This is the shell of a 1,000 kVA alternator, 100 a year. It holds the stator core and lines up both ends of the machine. Positions count from its front end; the rear end is at 990 mm.

- Core: 500 mm long, 798.18 mm over its lands, from 140 to 640. It enters from the front, with the shell heated to 120 °C.
- Two 25 mm pins at the core's middle, 67.5° either side of the top, back up the grip in a short circuit.
- Covers at both ends have spigots 797.9 mm across and 8 mm long. The rotor's air gap is only 3 mm.
- End rings, feet and terminal box are welded to an outside of 820 mm.
- Cables leave at the top around 730, up to 134 mm off centre.
- Diodes at 782 to 812 need hand access from one side. A sheet cover closes the opening, held by two M8 screws tapped into the shell at 840, 3° below and 32° above the level of the shaft.
- An air baffle inside is held by three M6 screws at 52.

The 3 mm air gap asks for core and covers on one axis. The shell is rolled from 12.7 mm S235 plate and seam welded. Rings, feet and box are welded on and the whole is stress relieved. Only then is it faced and bored, so welding can't spoil the fit.

The bore is 798 mm, which takes 1.7 mm off each side and leaves a wall of 11 mm. It ends at 640 mm, where the uncut plate forms a step that stops the core. The last 12 mm at the rear are bored to the same size for the cover's spigot.

The core is 0.18 mm tight, about 206,000 × 0.18 / 798 = 46 MPa in the shell. Heated by 100 K, the bore grows 0.92 mm, so the core enters with 0.74 mm to spare. A 2 mm lead-in guides it.

For the pins the shell has only two 20 mm pilot holes, and the core's designer is asked to leave the core undrilled there. Finished 25 mm holes in both could not be lined up for the pins, because the hot shell grips the core first. Once the shell has cooled, the pilots guide the drill into the core, and the holes are opened out and reamed to 25 mm in one go through the shell and into the core. They stop 53 mm below the outside, enough for a 50 mm pin; the winding's slots begin at 114 mm.

A window of 130 × 300 mm lets the cables out at the top. A hand hole of 130 × 200 mm sits beside the diodes.

The part in CadQuery (millimetres):

```python
"""Stator barrel. x runs along the shaft, with the barrel's front end at x = 340; z is up."""

import math

import cadquery as cq

PAD = 12.7
CLEAR = {4: 4.5, 5: 5.5, 6: 6.6, 8: 9, 10: 11, 12: 13.5, 16: 17.5, 20: 22}
SIDES = (-1, 1)
CORE_X = (480, 980)
BARREL_X, BARREL_D, BARREL_BORE, BARREL_RECESS, BARREL_LEAD_IN = (340, 1330), 820, 798, 12, 2
LEAD_WINDOW = [(1020, -150), (1150, -150), (1150, 150), (1020, 150)]
HAND_HOLE_X = (1115, 1245)
HAND_HOLE_Z = (0, 200)
HAND_COVER_SCREWS = (-3, 32)
STATOR_LANDS = 8
STATOR_PIN_PILOT = 20  # drilled on into the core and reamed to 25 once the shell has cooled on it


def drill(x, angles, diameter, reach=20):
    """Radial holes through the barrel wall at x, at angles about the x axis from +y."""
    holes = cq.Workplane()
    for angle in angles:
        a = math.radians(angle)
        plane = cq.Plane(origin=(x, 0, 0), xDir=(1, 0, 0), normal=(0, math.cos(a), math.sin(a)))
        holes = holes.add(
            cq.Workplane(plane)
            .workplane(offset=BARREL_D / 2 - reach)
            .circle(diameter / 2)
            .extrude(2 * reach)
        )
    return holes.combine()


(front, rear), r = BARREL_X, BARREL_BORE / 2
inside = BARREL_D / 2 - PAD
barrel = (
    cq.Workplane("XY")
    .polyline([
        (front, BARREL_D / 2),
        (front, r + BARREL_LEAD_IN),
        (front + BARREL_LEAD_IN, r),
        (CORE_X[1], r),
        (CORE_X[1], inside),
        (rear - BARREL_RECESS, inside),
        (rear - BARREL_RECESS, r),
        (rear, r),
        (rear, BARREL_D / 2),
    ])
    .close()
    .revolve(360, (0, 0, 0), (1, 0, 0))
)

lead_window = (
    cq.Workplane("XY", origin=(0, 0, 300))
    .polyline(LEAD_WINDOW)
    .close()
    .extrude(BARREL_D - 300)
    .edges("|Z")
    .fillet(10)
)

(x0, x1), (low, high) = HAND_HOLE_X, HAND_HOLE_Z
hand_hole = (
    cq.Workplane("XZ", origin=(0, -300, 0))
    .polyline([(x0, low), (x1, low), (x1, high), (x0, high)])
    .close()
    .extrude(BARREL_D - 300)
    .edges("|Y")
    .fillet(20)
)

hand_cover_screws = drill(sum(HAND_HOLE_X) / 2, [180 - a for a in HAND_COVER_SCREWS], 8)
air_baffle_screws = drill(392, (90, 210, 330), CLEAR[6])
stator_pin_pilots = drill(
    sum(CORE_X) / 2, [90 + s * 1.5 * 360 / STATOR_LANDS for s in SIDES], STATOR_PIN_PILOT
)

result = (
    barrel
    .cut(lead_window)
    .cut(hand_hole)
    .cut(hand_cover_screws)
    .cut(air_baffle_screws)
    .cut(stator_pin_pilots)
)
```
